An air-driven silicone finger needs its root end closed, fed with air and held in the hand. Take the end of the finger tube as zero, with the tip upward.

Above zero is the tube's bore: a half round of 6 mm radius on 3.5 mm straight sides, so 12 x 9.5 mm. Below, a glued-on silicone collar surrounds the first 5 mm. Then comes a D-shaped socket in the palm, 13.8 x 11.3 mm, with its floor at 11 mm. Air arrives through a brass nipple on the axis. It is 6 mm thick, with a 7.5 mm flange from 3.5 to 2 mm below zero and a 4 mm stem above that; a circlip holds it under the socket's floor.

Pressure reaches 180 kPa, and the finger is pulled about in use. Twenty a year.

Pressure on the bore's 98 mm² tries to part tube and plug with 0.18 x 98 = 18 N. A spigot 5 mm long, with the bore's own D section, gives about 185 mm² of glue, so the bond sees 0.1 MPa. Silicone is the choice because silicone adhesive bonds it to tube and collar, and because it gives a little when the finger is pushed.

Glue would hold poorly on a smooth nipple, so the plug is cast round it, and the flange is locked in the rubber. The stem stands 2 mm out of the spigot, which keeps its mouth clear of silicone and adhesive.

Below zero the section grows to 13.6 x 11.1 mm. The 0.8 mm shoulder stops the tube's end, and the D keeps the finger from turning in its socket with 0.1 mm play a side. This shank is 11 mm long and ends on the socket's floor. A two-part mould, split at the shoulder, is enough for twenty a year.

The model, in build123d:

```python
"""Root plug."""

from build123d import *

CHAMBER_R, CHAMBER_DEPTH = 6, 9.5  # the finger tube's bore: a half round with short straight sides
FLOOR_Y = -CHAMBER_DEPTH / 2
ROUND_Y = CHAMBER_DEPTH / 2 - CHAMBER_R  # centre of the round back
CHAMBER_CORNER = 1
ROOT_SPIGOT = 5
COLLAR_H = 5
SHANK_R, SHANK_FLAT, SHANK_H = CHAMBER_R + 0.8, FLOOR_Y - 0.8, 6
SOCKET_FLOOR = 3
CLIP_SEAT = -(COLLAR_H + SHANK_H + SOCKET_FLOOR)
NIPPLE_D, NIPPLE_BORE, NIPPLE_STEM = 6, 2.5, 4
NIPPLE_FLANGE_D, NIPPLE_FLANGE = 7.5, (-3.5, -2)
NIPPLE_CHAMFER = 0.3
NIPPLE_TOP = ROOT_SPIGOT + 2  # the stem stands out of the plug, and its mouth stays clear of silicone and adhesive
CLIP_GROOVE, CLIP_SLOT = 5.7, 0.8  # groove for a DIN 471 circlip of 6
NIPPLE_SHOULDER = CLIP_SEAT - 2
BARB_D, BARB_ROOT, BARB_PITCH, BARB_NECK = 4.6, 3.8, 3, 2  # for 6 x 4 tube
NIPPLE_END = NIPPLE_SHOULDER - BARB_NECK - 2 * BARB_PITCH


def half_round(radius, flat, corner):
    """The D section of a digit: round at the back, flat toward the grasp."""
    with BuildSketch() as section:
        with Locations((0, ROUND_Y)):
            Circle(radius)
            Rectangle(2 * radius, radius, align=(Align.CENTER, Align.MAX))
        with Locations((0, flat)):
            Rectangle(3 * radius, 2 * radius, align=(Align.CENTER, Align.MAX), mode=Mode.SUBTRACT)
        fillet(section.vertices().group_by(Axis.Y)[0], corner)
    return section.sketch


def chamber_section():
    return half_round(CHAMBER_R, FLOOR_Y, CHAMBER_CORNER)


def nipple_outline():
    """Radius and height round the nipple's outside, from the barbs to the stem."""
    barbs = [point for k in range(2) for point in ((BARB_ROOT / 2, NIPPLE_END + k * BARB_PITCH), (BARB_D / 2, NIPPLE_END + (k + 1) * BARB_PITCH))]
    neck, shank = NIPPLE_SHOULDER - BARB_NECK, NIPPLE_D / 2
    return barbs + [
        (BARB_ROOT / 2, neck), (BARB_ROOT / 2, NIPPLE_SHOULDER), (shank - NIPPLE_CHAMFER, NIPPLE_SHOULDER), (shank, NIPPLE_SHOULDER + NIPPLE_CHAMFER),
        (shank, CLIP_SEAT - CLIP_SLOT), (CLIP_GROOVE / 2, CLIP_SEAT - CLIP_SLOT), (CLIP_GROOVE / 2, CLIP_SEAT), (shank, CLIP_SEAT),
        (shank, NIPPLE_FLANGE[0]), (NIPPLE_FLANGE_D / 2, NIPPLE_FLANGE[0]), (NIPPLE_FLANGE_D / 2, NIPPLE_FLANGE[1]), (NIPPLE_STEM / 2, NIPPLE_FLANGE[1]), (NIPPLE_STEM / 2, NIPPLE_TOP)]


def make_air_nipple(bore=NIPPLE_BORE):
    with BuildPart() as nipple:
        with BuildSketch(Plane.XZ):
            Polygon((bore / 2, NIPPLE_END), *nipple_outline(), (bore / 2, NIPPLE_TOP), align=None)
        revolve(axis=Axis.Z)
    return nipple.part


def shank_section(grow=0):
    return half_round(SHANK_R + grow, SHANK_FLAT - grow, 1)


def root_plug_blank(spigot=ROOT_SPIGOT):
    with BuildPart() as blank:
        extrude(chamber_section(), amount=spigot, dir=(0, 0, 1))
        extrude(shank_section(), amount=COLLAR_H + SHANK_H, dir=(0, 0, -1))
    return blank.part


with BuildPart() as plug:
    add(root_plug_blank())
    add(make_air_nipple(bore=0), mode=Mode.SUBTRACT)

result = plug.part
```
